At the far end of a robot's upper arm, one part joins the arm's tube to the elbow drive and encloses that drive. Datum: drive axis z, front face z = 0, drive at negative z. The tube's axis is x, at z = -48.

- Tube: flange 67 mm across, seated at x = 42; 54 mm pilot, 2.5 mm high; eight M3 on 61 mm and a 2.5 mm dowel. Six wires arrive inside its 50 mm bore.
- Front: bearing ring 72 mm across with a 60 mm sleeve; sixteen M3 on 66 mm and a 2.5 mm dowel.
- Motor stator: 60 mm across, bonded in, rear face at z = -53.4; its windings and sensors end at -60.4. Its three phase leads, opposite the stem, and its Hall lead, on the stem's side, run back to the board with their plugs.
- Brake (three M2.5 on 33 mm) and the circuit board's 20 mm standoffs (four M2.5 on 44 mm) seat at z = -66.4. The motor's 18 mm turning hub ends at z = -62.9, and a 7 mm shaft runs on from it.
- Cap: 72 mm across, on the back, with three M2.5 on 66 mm.
- Peak torque 54 N m. The shoulder carries this mass at 280 mm.
- Yearly need: 40.

Mass counts here, because the shoulder lifts this part at 280 mm. I mill it from 6061-T6 and keep the barrel to the bearing ring's 72 mm. Round the 60.04 mm drive bore that leaves 6 mm of wall, and the M3 threads on the 66 mm circle have 1.5 mm of metal on each side. 

The bore steps down to 58.4 mm at z = -53.4, which stops the stator and clears its windings. A 5 mm wall then carries brake and board, with a 20 mm hole for the hub.

The stem is 67 mm across, like the tube's flange. Its 54 mm pilot bore is 3 mm deep, so the 2.5 mm pilot can't bottom. Inside it a 50 mm pocket goes 9 mm deep and stops 3 mm short of the drive. A 10.1 mm hole, 19.4 mm behind the tube's axis, takes the six wires from there to the board.

The back opens on a 9° slant, high at the stem and low opposite, and is closed by a separate cap.

The part in FreeCAD (millimetres):

```python
"""Elbow housing."""

import math

import FreeCAD as App
import Part
from FreeCAD import Vector

METRIC = {2.5: 2.05, 3: 2.5}  # ISO 261 tap drill
TIGHT = 0.02  # a dowel's hole on the side that keeps it
LEAD_IN = 0.5  # chamfer of milled bores
SLANT = 9  # the caps part on a slant: the housing is long at its stem, and the cap thin
BLEND = 5  # radius between barrel and stem
PILOT_DEPTH = 3
STEM_FLOOR = 3  # metal between a stem's pocket and the drive
CABLE_WAY = 10  # from a stem's pocket to the room under the cap
BUSH_GLUE = 0.1  # round the bush that guards the wires in the cable way
HALL_BOARD = 2.5
ROLLER_WIDE = 10
BRAKE_PCD = 33
FRICTION_SHIM = 0.15  # between cup and hub
CUP_RELIEF = 0.65  # with the shim and the cup's own step, 1 mm for its floor to flex
WINDING_ROOM = 1  # round the end windings, and twice that to the steel screw heads
RING_PILOT = 1  # of the black joint rings
BOARD_POSTS = 44


class DOWEL:
    d = 2.5
    long = 6


class ELBOW:
    d = 72
    front = 48
    part = 42.5
    room = 60
    stem_d = 67
    stem = 42
    pilot = 54
    pocket = 50
    cap_screw = 180


class CAP:
    screws = 3
    thread = 7


class UPPER_TUBE:
    thick = 6
    pcd = 61
    m = 3
    screw = 12
    screws = 8


class GEAR_17:
    od = 60
    wide = 6.5
    cup = 21.4


class MOTOR_60:
    od = 60
    stack = 10
    head = 4.5
    rim = 1.8


class WALL:
    """Behind the motor; its window and its slot pass the motor's two plugs."""
    thick = 5
    bore = 20
    window = 8


class LARGE:
    """A drive's stations along its axis, from the output back to the wall."""
    gear = GEAR_17
    motor = MOTOR_60
    ring = 10
    collar_thick = 3.2
    way_back = 1
    slot_r = 23.5
    slot = 21
    bore = gear.od + 0.04  # the stator is bonded in it
    roller_top = ring + RING_PILOT
    roller_low = roller_top - ROLLER_WIDE
    cup_seat = roller_low - collar_thick - CUP_RELIEF
    cup_end = cup_seat - FRICTION_SHIM
    spline_front = cup_end - gear.cup
    spline_back = spline_front - gear.wide
    flange_back = spline_back - 3
    stack_front = flange_back - 3 - 2 * WINDING_ROOM - motor.head
    stack_back = stack_front - motor.stack
    wall_front = stack_back - motor.head - HALL_BOARD - 1
    wall_back = wall_front - WALL.thick
    window_r = gear.od / 2 - CABLE_WAY / 2
    cable_way = wall_back - way_back


class ELBOW_JOINT:
    drive = LARGE
    pcd = ELBOW.d - 6
    screws = 16


FLIP = App.Placement(Vector(0, 0, 0), App.Rotation(Vector(1, 0, 0), 180))


def pos(x=0, y=0, z=0):
    return App.Placement(Vector(x, y, z), App.Rotation())


def polar(r, angle):
    return r * math.cos(math.radians(angle)), r * math.sin(math.radians(angle))


def circle(pcd, count, start=None):
    """Points on a bolt circle; without a start they straddle the x axis."""
    return [polar(pcd / 2, (180 / count if start is None else start) + k * 360 / count) for k in range(count)]


def on_top(z, points):
    return [pos(x, y, z) for x, y in points]


def under(z, points):
    return [pos(x, y, z) * FLIP for x, y in points]


def stem_face(h):
    return App.Placement(Vector(h.stem, 0, -h.front), App.Rotation(Vector(0, 0, 1), Vector(0, -1, 0), Vector(1, 0, 0)))


def on_stem(h, points):
    return [stem_face(h) * place for place in on_top(0, points)]


def drilled(places, d, depth, lead=0):
    """lead: how far the metal may rise round the mouth, on a slant or in a hollow."""
    return [(places, d, depth, lead)]


def tapped(places, m, thread, depth=None, lead=0):
    """Without a depth for the drill, the hole is tapped through."""
    return drilled(places, METRIC[m], depth or thread, lead) + drilled(places, m, thread, lead)


def reamed(places, d, depth):
    return drilled(places, round(d - 0.2, 1), depth + 0.8) + drilled(places, d, depth)


def dowel_hole(places):
    return reamed(places, DOWEL.d - TIGHT, DOWEL.long / 2 + 0.5)


def sunk(place, d, depth, lead=0):
    """A cylinder down from a place, and up by its lead."""
    cylinder = Part.makeCylinder(d / 2, depth + lead, Vector(0, 0, -depth))
    return cylinder.transformed(place.toMatrix())


def cut_holes(shape, *patterns):
    """Holes in a shape; threads are plain, at their major diameter."""
    for pattern in patterns:
        for places, d, depth, lead in pattern:
            shape = shape.cut([sunk(place, d, depth, lead) for place in places])
    return shape


def drive_bores(g):
    """Diameters from the front face to the wall: for gear and stator, and for the end windings."""
    return [(g.bore, g.stack_back), (g.motor.od - 2 * (g.motor.rim - WINDING_ROOM), g.wall_front)]


def front_holes(j):
    return [tapped(on_top(0, circle(j.pcd, j.screws)), 3, 8.2, 9.7), dowel_hole(on_top(0, [(j.pcd / 2, 0)]))]


POSTS = circle(BOARD_POSTS, 4)
BRAKE_SCREWS = circle(BRAKE_PCD, 3, 0)


def wall_holes(g):
    """For the shaft, the Hall lead, and the screws of board and brake."""
    plain = (([(0, 0)], WALL.bore), ([(g.window_r - 0.5, 0)], WALL.window))
    return [drilled(under(g.wall_back, points), d, WALL.thick) for points, d in plain] + [tapped(under(g.wall_back, POSTS + BRAKE_SCREWS), 2.5, WALL.thick)]


def wall_slot(g):
    """For the three phase leads with their plug."""
    r = WALL.window / 2
    x, y, z = -g.slot_r, g.slot / 2 - r, g.wall_back
    wire = Part.Wire([
        Part.LineSegment(Vector(x + r, -y, z), Vector(x + r, y, z)).toShape(),
        Part.Arc(Vector(x + r, y, z), Vector(x, y + r, z), Vector(x - r, y, z)).toShape(),
        Part.LineSegment(Vector(x - r, y, z), Vector(x - r, -y, z)).toShape(),
        Part.Arc(Vector(x - r, -y, z), Vector(x, -y - r, z), Vector(x + r, -y, z)).toShape(),
    ])
    return Part.Face(wire).extrude(Vector(0, 0, WALL.thick))


def parting_z(h, x):
    return -h.front - h.part - x * math.tan(math.radians(SLANT))


def cap_screws(h):
    return circle((h.d + h.room) / 2, CAP.screws, h.cap_screw)


def cap_holes(h):
    return tapped([pos(x, y, parting_z(h, x)) * FLIP for x, y in cap_screws(h)], 2.5, CAP.thread, CAP.thread + 1.5, lead=0.5)


def tee(h):
    """The outside of a housing: barrel and stem, blended, and cut to its three faces."""
    barrel = Part.makeCylinder(h.d / 2, 2 * h.d, Vector(0, 0, -h.front - h.d))
    barrel.rotate(Vector(0, 0, 0), Vector(0, 0, 1), 180)  # seam away from the stem
    stem = Part.makeCylinder(h.stem_d / 2, h.d)
    stem.Placement = App.Placement(Vector(0, 0, -h.front), App.Rotation(Vector(0, 1, 0), Vector(0, 0, 1), Vector(1, 0, 0)))
    body = barrel.fuse(stem)
    body = body.makeFillet(BLEND, [e for e in body.Edges if not isinstance(e.Curve, (Part.Circle, Part.Line))])
    outline = Part.makePolygon([
        Vector(-h.d, -h.d, 0),
        Vector(h.stem, -h.d, 0),
        Vector(h.stem, -h.d, parting_z(h, h.stem)),
        Vector(-h.d, -h.d, parting_z(h, -h.d)),
        Vector(-h.d, -h.d, 0),
    ])
    return body.common(Part.Face(outline).extrude(Vector(0, 2 * h.d, 0)))


def cut_bores(shape, mouth, bores, lead_in=LEAD_IN):
    """Stepped bores (diameter, depth) under a face, with a chamfer at the mouth."""
    for d, depth in bores:
        shape = shape.cut(sunk(mouth, d, depth))
    if lead_in:
        r = bores[0][0] / 2
        cone = Part.makeCone(r, r + lead_in, lead_in, Vector(0, 0, -lead_in))
        shape = shape.cut(cone.transformed(mouth.toMatrix()))
    return shape


def stem_bores(h, g):
    """A drive housing's stem is blind."""
    return [(h.pilot, PILOT_DEPTH), (h.pocket, h.stem - g.gear.od / 2 - STEM_FLOOR)]


def cable_way(h, g):
    floor = stem_bores(h, g)[-1][1]
    return drilled([stem_face(h) * pos(g.cable_way + h.front, 0, -floor)], CABLE_WAY + BUSH_GLUE, h.stem - floor - g.window_r + 0.5)


def flange_holes(h, tube):
    thread = tube.screw - tube.thick + 1
    return [tapped(on_stem(h, circle(tube.pcd, tube.screws)), tube.m, thread, thread + 1.5), dowel_hole(on_stem(h, [(0, tube.pcd / 2)]))]


def drive_housing(h, j):
    g = j.drive
    housing = tee(h)
    housing = cut_bores(housing, pos(), [(d, -z) for d, z in drive_bores(g)])
    housing = cut_bores(housing, pos(0, 0, g.wall_back), [(h.room, h.d)], lead_in=0)
    housing = housing.cut(wall_slot(g))
    return cut_holes(housing, *front_holes(j), *wall_holes(g), cable_way(h, g), cap_holes(h))


housing = drive_housing(ELBOW, ELBOW_JOINT)
housing = cut_bores(housing, stem_face(ELBOW), stem_bores(ELBOW, LARGE))
housing = cut_holes(housing, *flange_holes(ELBOW, UPPER_TUBE))

result = housing
Part.show(result)
```
